- Carries an insulating post above a transformer's upper rear beam. One design has to serve three phase posts and two neutral posts.
- Datum: the beam's top edge; the tab sits on the beam's outer face, a steel tube with 8 mm corners.
- Post axes: phase 71 above the datum, neutral 20 above. Posts are 45 across and stand out level, each held by an M10 bolt from the core side.
- Phase posts need 3 mm of sideways adjustment either way.
- On the same face, bolt heads 18.5 over corners sit 55 below the datum, straight under the phase posts. Cable trunking runs along it with its top 74.5 below.
- Worst load: in a short circuit, 600 N sideways on a busbar 8 thick at the end of a phase post 160 long.
- Indoors, dusty. 1500 a year.

A flat plate welded to the beam's face does the job: laser-cut S235, 50 wide and 133 high, with a half-round top. The width gives a 45 mm post a full seat.

**Two holes make one part do for both posts.** The upper one is a level slot, 11 wide with 6 between its centres, for the phase posts' ±3. The plain 11 hole, 30 lower, takes a neutral post. The foot then laps the beam by 37 under a phase post, clear of the bolt head, and by 58 under a neutral post. If neutral posts used the slot, the foot would reach 88 down and hit the trunking.

**Thickness 10 comes from twisting.** If all 600 N reached the post, the torque would be 600 × 169 = 101,000 N mm. Beside the lower hole two strips 19.5 wide resist it: 101,000 / (2 × 0.245 × 19.5 × 10²) = 106 MPa. A 6 mm plate would see about 260 and yield.

The model, in build123d:

```python
"""Post tab."""

from build123d import *

TAB_W, TAB_H, TAB_HOLES = 50, 133, 30
TAB_T = 10  # a short circuit twists it through its post
STRAP_SLOT = 6  # between a slot's centres
BAR_SLOT = STRAP_SLOT  # the tab's slot lies level and lets a phase post shift 3 either way
CLEAR = {3: 3.1, 5: 5.5, 6: 6.6, 8: 9, 10: 11, 12: 13.5, 16: 17.5}
RISING = (Align.CENTER, Align.MIN)


def round_topped(width, height):
    """A plate standing on y = 0, its half-round top centred at height."""
    with BuildSketch() as outline:
        Rectangle(width, height, align=RISING)
        with Locations((0, height)):
            Circle(width / 2)
    return outline.sketch


TAB_EYE = TAB_H - TAB_W / 2

with BuildPart() as tab:
    extrude(round_topped(TAB_W, TAB_EYE), amount=TAB_T)
    with BuildSketch():
        with Locations((0, TAB_EYE)):  # for a phase post
            SlotCenterToCenter(BAR_SLOT, CLEAR[10])
        with Locations((0, TAB_EYE - TAB_HOLES)):  # for a neutral post
            Circle(CLEAR[10] / 2)
    extrude(amount=TAB_T, mode=Mode.SUBTRACT)

result = tab.part
```
